- Links a robot's paint pump to its mixer, and holds bypass, flush and test connections.
- Datum: x from the pump's face, z up, y = 0 midway.
- Pump, x = 0: outlet z = 10, inlet z = -10. M6 x 100 bolts at (y, z) = (-22, 19), (22, -19) also pass through the 56 mm pump. Steel bushes, 8.4 x 34 with a 10.6 mm flange, carry their preload.
- Mixer, x = 106: same port heights; M5 screws at y = ±15.
- O-rings, 6 x 1.5, seal both faces.
- Check valve insert, for a 6 mm bore and 12 mm long: pressed into the outlet passage from the mixer's end, x = 92 to 104.
- Bypass cartridge from below: M10 x 1, 5 mm nose, opens inlet to outlet.
- Flush fitting and test point: M10 x 1, to the outlet, from +y. The test point is steel, and a 1 mm ring lug under it, with a lead, earths it against sparks.
- Support: M6 from below at x = 85, y = -14.
- Solvent paint, 720 mL a minute, up to 12 bar.
- 400 a year.

The block needs ports on four faces and resistance to solvent, so it is milled from acetal, which is light and easy to drill. It measures 106 x 60 x 56 mm.

Two 6 mm passages, drilled from both ends, join pump and mixer. At 720 mL a minute the paint moves at 0.4 m/s in them. The bypass drilling at x = 44 crosses the inlet as an 8 mm chamber and goes on at 5 mm to the outlet, where the cartridge's nose seals.

Acetal creeps under a bolt's preload. The bolt holes are therefore 8.5 mm wide for the steel bushes, and 11 mm counterbores run down to x = 32.5, so the screws clamp metal.

The flush port at x = 28 and the test port at x = 56 enter from the open side. Each O-ring's seat is 8.8 mm across, slightly narrower than the 9 mm ring, and keeps it in place during assembly.

The model, in build123d:

```python
"""Paint block."""

import math
from collections import namedtuple
from types import SimpleNamespace as Sizes
from build123d import *

PITCH = {3: 0.5, 4: 0.7, 5: 0.8, 6: 1, 8: 1.25, 10: 1.5, 12: 1.75, 16: 2, 20: 2.5}  # ISO 261
FACE_SEAL = Sizes(bore=6, seat=8.8, depth=1.15)
PUMPS = Sizes(y=108, z=(30, -70), sleeve=60, spigot=(28, 3), plate=322, plate_thick=12, length=56, size=(60, 56), tie=25.5, bolts=(22, 19), blocks=(54, 106), reliefs=(14, 44), earths=(-10, -30))
MIXER = Sizes(length=50, size=(44, 44), screws=30, tops=(14, 36))
PORT = Sizes(m=10, pitch=1, stud=8, long_stud=20, spread=10)  # M10 x 1; steel goes into acetal with the long stud


def tan(degrees):
    return math.tan(math.radians(degrees))


DOWN = (0, 0, -1)
AHEAD = (1, 0, 0)
BEHIND = (-1, 0, 0)
NEAR = (0, 1, 0)
Cut = namedtuple("Cut", "kind mouths out d depth lead above pitch point", defaults=(0, 0, 0, 140))


def thread(mouths, out, m, depth, pitch=0, above=0):
    return Cut("thread", mouths, out, m, depth, above=above, pitch=pitch or PITCH[m])


def hole(mouths, out, d, depth, above=0):
    return Cut("hole", mouths, out, d, depth, above=above)


def spot(mouths, out, d, depth, above=0):
    """A spot face or counterbore."""
    return Cut("spot", mouths, out, d, depth, above=above)


def facing(mouth, out):
    return Plane(mouth, z_dir=out).location


def chamfered(profile):
    """A closed (r, z) profile in which a third number chamfers that corner."""
    points = []
    for k, corner in enumerate(profile):
        if len(corner) == 2:
            points.append(corner)
            continue
        for other in (profile[k - 1], profile[(k + 1) % len(profile)]):
            share = corner[2] / math.dist(corner[:2], other[:2])
            points.append((corner[0] + (other[0] - corner[0]) * share, corner[1] + (other[1] - corner[1]) * share))
    return points


def outline(*corners):
    """A polygon in which a third number rounds that corner."""
    area = sum(a[0] * b[1] - b[0] * a[1] for a, b in zip(corners, corners[1:] + corners[:1]))
    with BuildSketch() as sketch:
        Polygon(*[c[:2] for c in (corners if area > 0 else corners[::-1])], align=None)
        for x, y, radius in (c for c in corners if len(c) == 3):
            fillet(sketch.vertices().sort_by_distance((x, y, 0))[0], radius)
    return sketch.sketch


def half_section(profile):
    return Plane.XZ * outline(*chamfered(profile))


def turned(profile):
    with BuildPart() as piece:
        revolve(half_section(profile), Axis.Z)
    return piece.part


def cut_profile(cut):
    r, top = cut.d / 2, cut.above
    mouth = [(r + cut.lead + top, top), (r, -cut.lead)] if cut.lead else [(r, top)]
    if cut.kind in ("spot", "recess", "seat"):
        return [(0, top), *mouth, (r, -cut.depth), (0, -cut.depth)]
    core, depth = r - cut.pitch / 2, cut.depth + (cut.kind == "reamed")
    tap_hole = [(core, -depth), (core, -depth - 2 * cut.pitch)] if cut.pitch else []
    return [(0, top), *mouth, (r, -depth), *tap_hole, (0, -depth - 2 * cut.pitch - core / tan(cut.point / 2))]


def machine(cuts):
    """Takes the holes and seats out of the part that is being built."""
    for cut in cuts.values():
        tool = turned(cut_profile(cut))
        with Locations(*[facing(p, cut.out) for p in cut.mouths]):
            add(tool, mode=Mode.SUBTRACT)


def panel(x0, x1, y0, y1, radius=0):
    return outline(*[(x, y, radius) if radius else (x, y) for x, y in ((x0, y0), (x1, y0), (x1, y1), (x0, y1))])


def level(z):
    return Plane.XY.offset(z)


STAY_SCREWS = [(464, -80), (486, -80)]


def ports(mouths, out, stud=PORT.stud):
    return thread(mouths, out, PORT.m, stud + 1.5 * PORT.pitch, PORT.pitch)


def seal_seats(x, out):
    return spot([(x, 0, s * PORT.spread) for s in (-1, 1)], out, FACE_SEAL.seat, FACE_SEAL.depth)


PUMP_BOLTS = [(s * PUMPS.bolts[0], -s * PUMPS.bolts[1]) for s in (-1, 1)]
PUMP_SIDE, PUMP_TOP, SIDE_PORT = PUMPS.size[0] / 2, PUMPS.size[1] / 2, 28
PUMP_FRONT = PUMPS.plate + PUMPS.plate_thick + PUMPS.length
MIXER_SCREWS = [(s * MIXER.screws / 2, 0) for s in (-1, 1)]
STAY_X = (STAY_SCREWS[0][0] + STAY_SCREWS[1][0]) / 2
TEST_PORT = 56
BUSH = Sizes(bore=6.4, d=8.4, hole=8.5, length=34, flange=(10.6, 1.5))  # carries a pump bolt's preload past the acetal
BUSH_NECK = BUSH.length - BUSH.flange[1]


def pump_block_box(length):
    return (0, -PUMP_SIDE, -PUMP_TOP), (length, PUMP_SIDE, PUMP_TOP)


def pump_face_cuts(length):
    return {"counterbores": spot([(length, *p) for p in PUMP_BOLTS], AHEAD, 11, length - BUSH_NECK), "bolt holes": hole([(0, *p) for p in PUMP_BOLTS], BEHIND, BUSH.hole, BUSH.length),
            "pump seal seats": seal_seats(0, BEHIND)}


def bypass_cuts(x):
    """For the relief cartridge: it crosses the pump's inlet passage, and its nose seals in the drilling to the outlet passage"""
    mouth = [(x, 0, -PUMP_TOP)]
    return {"relief thread": ports(mouth, DOWN), "relief chamber": hole(mouth, DOWN, 8, PUMP_TOP - PORT.spread + 3), "relief seat": hole(mouth, DOWN, 5, PUMP_TOP + PORT.spread)}


PAINT_BLOCK_CUTS = {
    **pump_face_cuts(PUMPS.blocks[1]), **bypass_cuts(PUMPS.reliefs[1]),
    "flush port": ports([(SIDE_PORT, PUMP_SIDE, PORT.spread)], NEAR), "test port": ports([(TEST_PORT, PUMP_SIDE, PORT.spread)], NEAR, PORT.long_stud),
    "cross passages": hole([(x, PUMP_SIDE, PORT.spread) for x in (SIDE_PORT, TEST_PORT)], NEAR, 5, PUMP_SIDE),
    "pump passages": hole([(0, 0, s * PORT.spread) for s in (-1, 1)], BEHIND, 6, PUMPS.blocks[1] / 2 + 1),
    "mixer passages": hole([(PUMPS.blocks[1], 0, s * PORT.spread) for s in (-1, 1)], AHEAD, 6, PUMPS.blocks[1] / 2 + 1),
    "mixer seal seats": seal_seats(PUMPS.blocks[1], AHEAD),
    "mixer threads": thread([(PUMPS.blocks[1], *p) for p in MIXER_SCREWS], AHEAD, 5, 17),
    "stay thread": thread([(STAY_X - PUMP_FRONT, -14, -PUMP_TOP)], DOWN, 6, 15),
}
box = pump_block_box(PUMPS.blocks[1])
cuts = PAINT_BLOCK_CUTS

with BuildPart() as piece:
    extrude(level(box[0][2]) * panel(box[0][0], box[1][0], box[0][1], box[1][1]), box[1][2] - box[0][2])
    machine(cuts)

result = piece.part
```
